Wanted: the driven pulley of a belt drive in a lawn machine. It turns a steel spindle at about 3,000 a minute and carries 2.9 N m.

Datum is the shoulder on the spindle that the pulley sits against. From there the spindle is 20 mm in diameter. A 5 mm cross pin, 30 mm long, goes through it at 5 mm, and a retaining ring sits at 19 mm. The pulley slides on over the pin from the ring's side. The belt is a 3 mm round-tooth type, 15 mm wide, running from 2 to 17 mm. The motor's pulley has 18 teeth, turns at 17,000, and stops the belt only on the side away from the shoulder.

The housing leaves a radius of 52 mm. It is closed, but warm and a little dusty. We build 60,000 machines a year, with one each.

18 × 17,000 / 3,000 gives 102 teeth, a pitch diameter of 97.4 mm. Solid steel of that size would be heavy, so the pulley is injection moulded in PA6-GF30, with its teeth formed in the mould.

A flange 1.5 mm thick on the shoulder side keeps the belt from running inward. Its radius is 50.7 mm, inside the 52 mm allowed.

The torque comes through the cross pin. A slot 5.06 mm wide, open toward the shoulder, drops over the pin. Each arm of the pin pushes with 2.9 / (2 × 0.0125) = 116 N. The pin is round and the slot's walls are flat, so at first each arm bears along a line 5 mm long, at a peak of about 140 MPa by Hertz, with a modulus of 6,000 MPa for damp PA6-GF30. That is too much to last, so the pin will bed in. At 0.05 mm deep its mark is 1 mm wide, and 116 N on 5 mm² is 23 MPa, which the material holds even when warm. A thickened boss surrounds the slot.

The body is hollowed from both faces to a 3 mm web, with six thin ribs on the outer side, so the walls stay even. At 18.8 mm long it has 0.2 mm of play under the retaining ring.

CAD program (CadQuery, mm):

```python
"""Large pulley. It turns about z; the spindle's shoulder is at z = 185, and the retaining ring is above it."""

from math import cos, degrees, pi, radians, sin, tan
import cadquery as cq

PITCH = 3
LARGE_TEETH = 102
BELT_LAND = 0.38
LARGE_R = LARGE_TEETH * PITCH / 2 / pi
SPINDLE_D = 20
PULLEY_X = 185
CROSS_PIN_X = 190
CIRCLIP_X = 204


def slope(angle):
    return tan(radians(angle))


def polar(r, angle):
    return r * cos(radians(angle)), r * sin(radians(angle))


def outline(corners, z, grow=0):
    """The corners (x, y) of a counterclockwise outline at height z, moved outward by grow."""
    points = [cq.Vector(x, y, z) for x, y in corners]
    moved = []
    for before, p, after in zip(points[-1:] + points[:-1], points, points[1:] + points[:1]):
        a, b = (p - before).normalized(), (after - p).normalized()
        moved.append(p + cq.Vector(a.y + b.y, -a.x - b.x, 0) * (grow / (1 + a.dot(b))))
    return moved


def prism(corners, z0, z1, draft):
    """An outline drawn from z0 up to z1, narrowing that way by draft."""
    low, high = outline(corners, z0), outline(corners, z1, (z0 - z1) * slope(draft))
    sides = [[low[i - 1], low[i], high[i], high[i - 1]] for i in range(len(low))]
    faces = [cq.Face.makeFromWires(cq.Wire.makePolygon(p, close=True)) for p in [low, high, *sides]]
    return cq.Workplane(obj=cq.Solid.makeSolid(cq.Shell.makeShell(faces)))


def turned(corners):
    """An outline of (r, z) turned about z."""
    return cq.Workplane("XZ").polyline(corners).close().revolve(360, (0, 0, 0), (0, 1, 0))


def toothed(teeth):
    """The outline of an HTD 3M pulley, with a groove on y."""
    r = teeth * PITCH / 2 / pi - BELT_LAND
    return [polar(r - deep, 90 + 360 * k / teeth + degrees(along / r)) for k in range(teeth) for along, deep in ((-1.1, 0), (-0.6, 1.25), (0.6, 1.25), (1.1, 0))]


def pin_slot():
    """The cross pin drives the large pulley in it."""
    grow = (CROSS_PIN_X - PULLEY_X) * slope(0.6)
    return (
        cq.Workplane("XY", origin=(0, 0, PULLEY_X))
        .rect(30.4 + 2 * grow, 5.06 + 2 * grow)
        .extrude(CROSS_PIN_X + 2.6 - PULLEY_X, taper=0.6)
    )


r, z0, z1 = LARGE_R, PULLEY_X, CIRCLIP_X - 0.2

# toothed rim and flange
flange = cq.Workplane("XY", origin=(0, 0, z0)).circle(r + 2).extrude(1.5)
pulley = prism(toothed(LARGE_TEETH), z0 + 1.5, z1, 0.5).union(flange)

# hollows on both sides of the web
pulley = pulley.cut(turned([(14, z0 - 1), (r - 4, z0 - 1), (r - 4.3, z0 + 8), (14.2, z0 + 8)]))
pulley = pulley.cut(turned([(13.6, z1 + 1), (r - 4.2, z1 + 1), (r - 4.5, z0 + 11), (13.8, z0 + 11)]))

# spokes
foot = 0.8 + (z1 - 1 - (z0 + 10)) * slope(0.5)
spoke = (
    cq.Workplane("YZ", origin=(13, 0, 0))
    .polyline([(-foot, z0 + 10), (foot, z0 + 10), (0.8, z1 - 1), (-0.8, z1 - 1)])
    .close()
    .extrude(r - 3.5 - 13)
)
for k in range(6):
    pulley = pulley.union(spoke.rotate((0, 0, 0), (0, 0, 1), 360 * (k + 0.5) / 6))

# block around the cross pin
block = (
    cq.Workplane("XY", origin=(0, 0, z0))
    .placeSketch(cq.Sketch().rect(36, 10.4).vertices().fillet(2))
    .extrude(9, taper=-1)
)
pulley = pulley.union(block)

# spindle bore and pin slot
r0, r1 = (SPINDLE_D + 0.15) / 2, (SPINDLE_D + 0.25) / 2
bore = turned([
    (0, z0),
    (r0, z0),
    (r0, z0 + 7.5),
    (r1, z0 + 7.5),
    (r1 + (z1 - z0 - 7.5) * slope(1), z1),
    (0, z1),
])
pulley = pulley.cut(bore).cut(pin_slot())

result = pulley
```
